- Strips eight disposable tips off a pipette in one 9 mm push. Datum: the tip cones' ends, with heights upward.
- Cones: 9 mm pitch, 5.5 mm across at 12.8 mm, 5.75 mm at 27.2 mm. Tip collars, at least 6.4 mm across, end at 7 mm.
- Two shells enclose it. Slot at 15 mm: 74 x 8 mm. Ribs fill ±35.3 mm of the width from 25.6 to 36.7 mm; screw bosses begin at ±36.9 mm. Above 62.5 mm, ribs at ±18 mm leave ±3.45 mm of height. Elsewhere it is ±5.7 mm, or 8.3 mm down at the middle. Ceiling: 80.5 mm at the middle, sloping to 79.4 mm at ±30 mm.
- A piston bar, 70.2 x 8.6 mm, sweeps 37.5 to 62.5 mm.
- On the axis: a 3 mm rod, with a 4.8 mm bush and spring above 100 mm.
- Neck: 9.4 mm passage, crossed at 98.1 to 100.4 mm by a 5.1 mm wide bridge.
- A collar, 7.8 mm bore, 2 mm thick, pushes down at 125.5 mm with 40 N; a spring lifts it.
- Steam, 121 °C. 20,000 yearly.

The push arrives on the axis and has to reach eight tips round a moving piston bar. The part is therefore a frame: a comb below, two legs, a yoke and a stem. PP-GF30 stands the steam at low cost.

The comb's holes are 5.8 to 5.9 mm, so they run on the cones yet catch the collars. Its face rests 5.8 mm above the tips and pushes them for the last 3.2 mm. At 12.7 mm deep, the comb is still 1.5 mm inside the slot when pushed right out.

The legs are 1.2 mm wide to pass between ribs and bosses. Each carries 20 N over 1.2 x 6.6 mm, or 2.5 MPa.

The rod's trough cuts into the yoke's middle, where bending is greatest. A keel 4 mm thick and up to 7.8 mm deep ties the two arms below it. I estimate 33 MPa at 40 N, still to be tested.

Openings in the stem let the bridge through. It ends in two barbed prongs, over which the collar snaps.

The model, in CadQuery:

```python
"""Ejector bar, lying down: x is the height above the tip cones' ends, y the width, and -z is below."""

import cadquery as cq

DRAFT = 0.6
EJECT = 9
CHANNELS, PITCH = 8, 9  # pitch 9 of a 96-well plate
CHANNEL_Y = [PITCH * (k - (CHANNELS - 1) / 2) for k in range(CHANNELS)]
BAR_TOP_X = 61
BAR_STOP_X = BAR_TOP_X + 1.5  # reached only with the head off
ROD_D = 3
HEAD_X = 15
SHOULDER_X = 82.3
WALL = 1.8
WEB_X = 100.4
WEB_T = 2.3
ADAPTER_TOP_X = 114
EJECTOR_X = 12.8
COMB_L, COMB_LAND = HEAD_X + 1.5 + EJECT - EJECTOR_X, 4.2  # pushed right out, the comb is still 1.5 deep in the shells' slot
COMB_Y, COMB_Z = 36.7, 3.8
LEG, FRAME_Z, STEM_R, PRONG_R, PRONG_L, PRONG_GAP = 1.2, 3.3, 4.5, 3.8, 10, 5.5
KEEL, KEEL_T, TROUGH_X = [(0, 14), (5.4, 12), (5.4, 6), (7.8, 3)], 4, 85  # depth, half width
YOKE_X, YOKE_TOP_X = BAR_STOP_X + EJECT, SHOULDER_X - WALL - 0.1
COLLAR_X, COLLAR_T = ADAPTER_TOP_X + EJECT + 0.5, 2
FOOT_X = COLLAR_X + 2 * COLLAR_T


def mirrored(points):
    """A half outline and its mirror image across the first axis."""
    return [*points, *((u, -v) for u, v in reversed(points))]


def bored(points):
    """Revolves (x, radius) about x."""
    outline = [(points[0][0], 0), *points, (points[-1][0], 0)]
    return cq.Workplane("XY").polyline(outline).close().revolve(360, (0, 0, 0), (1, 0, 0))


def drafted(plane, points, deep, taper=DRAFT, both=False):
    """Extrudes an outline from a plane, with draft; both: to each side of a parting at z = 0."""
    prism = cq.Workplane(plane).polyline(points).close().extrude(deep, taper=taper)
    return prism.mirror("XY", union=True) if both else prism


def block(plane, u0, u1, high, deep, **words):
    """A rectangular pad or pocket from u0 to u1."""
    return drafted(plane, [(u0, -high / 2), (u1, -high / 2), (u1, high / 2), (u0, high / 2)], deep, **words)


def up(z):
    return cq.Plane((0, 0, z), (1, 0, 0), (0, 0, 1))


def down(z):
    return cq.Plane((0, 0, z), (1, 0, 0), (0, 0, -1))


def comb_holes():
    """They run on the cones, and are 0.5 under the smallest collar of tip 200."""
    cone = cq.Solid.makeCone(2.94, 2.89, COMB_LAND + 0.5)
    return (
        cq.Workplane("YZ", origin=(EJECTOR_X - 0.5, 0, 0))
        .pushPoints([(y, 0) for y in CHANNEL_Y])
        .eachpoint(lambda loc: cone.moved(loc), True)
    )


def comb_troughs():  # behind the holes the comb clears the cones, and is open below
    troughs = cq.Workplane("YZ", origin=(EJECTOR_X + COMB_LAND, 0, 0))
    for y in CHANNEL_Y:
        troughs = (
            troughs.moveTo(y + 3, 0)
            .threePointArc((y, 3), (y - 3, 0))
            .lineTo(y - 3.1, -5)
            .lineTo(y + 3.1, -5)
            .close()
        )
    return troughs.extrude(COMB_L - COMB_LAND + 0.5)


seat, barb, trough, window = COLLAR_X + COLLAR_T, FOOT_X + 0.05, ROD_D / 2 + 0.35, WEB_X - WEB_T - 0.6
pocket = [(YOKE_X + 1.6, 5), (YOKE_X + 1.6, COMB_Y - 2), (YOKE_TOP_X - 5.5, COMB_Y - 2), (YOKE_TOP_X - 2.8, 29.5), (YOKE_TOP_X - 2, 5)]

# ties the yoke's arms under the trough
keel = block(down(0), YOKE_X, YOKE_X + KEEL_T, COMB_Y, KEEL[-1][0]).intersect(
    cq.Workplane("YZ").polyline([(y, -deep) for deep, y in mirrored(KEEL)]).close().extrude(YOKE_TOP_X)
)

bar = drafted(
    "XY",
    mirrored([(EJECTOR_X + 1, COMB_Y), (YOKE_TOP_X - 4.5, COMB_Y), (YOKE_TOP_X - 1.13, 30), (YOKE_TOP_X - 0.15, 4)]),
    FRAME_Z,
    both=True,
)
for plane in (down(FRAME_Z), up(-FRAME_Z)):
    bar = bar.cut(block(plane, EJECTOR_X, YOKE_X, 2 * (COMB_Y - LEG), FRAME_Z))
    for side in (1, -1):
        bar = bar.cut(drafted(plane, [(x, side * y) for x, y in pocket], FRAME_Z - 0.8, taper=1))
bar = bar.union(keel)
bar = bar.union(block("XY", EJECTOR_X, EJECTOR_X + COMB_L, 2 * COMB_Y, COMB_Z, both=True))
bar = bar.cut(comb_holes()).cut(comb_troughs())

# The stem is a trough round the piston rod, lets the shells' web through, and ends in two barbed prongs
bar = bar.union(
    bored([(YOKE_X + 0.1, STEM_R), (seat, STEM_R), (seat, PRONG_R), (barb, PRONG_R), (barb, PRONG_R + 0.55), (barb + 0.5, PRONG_R + 0.55), (barb + 2, PRONG_R - 0.2)])
)
bar = bar.cut(
    bored([(YOKE_X - 1, trough), (TROUGH_X + 1, trough), (TROUGH_X + 1, PRONG_GAP / 2 - 0.1), (barb + 3, PRONG_GAP / 2 - 0.1)])
)
bar = bar.cut(block(down(STEM_R + 0.5), YOKE_X - 1, TROUGH_X + 1, 2 * trough + 0.2, STEM_R + 0.5))
bar = bar.cut(block(down(STEM_R + 0.5), TROUGH_X, barb + 3, PRONG_GAP, STEM_R + 0.5))
for start, end in ((window, WEB_X + EJECT + 0.5), (seat - PRONG_L, barb + 3)):
    bar = bar.cut(block(up(-STEM_R - 0.5), start, end, PRONG_GAP, STEM_R + 0.5))
for plane in (down(STEM_R + 0.5), up(-STEM_R - 0.5)):
    bar = bar.cut(block(plane, seat, barb + 3, 2 * STEM_R + 1, STEM_R - 1.8))

result = bar
```
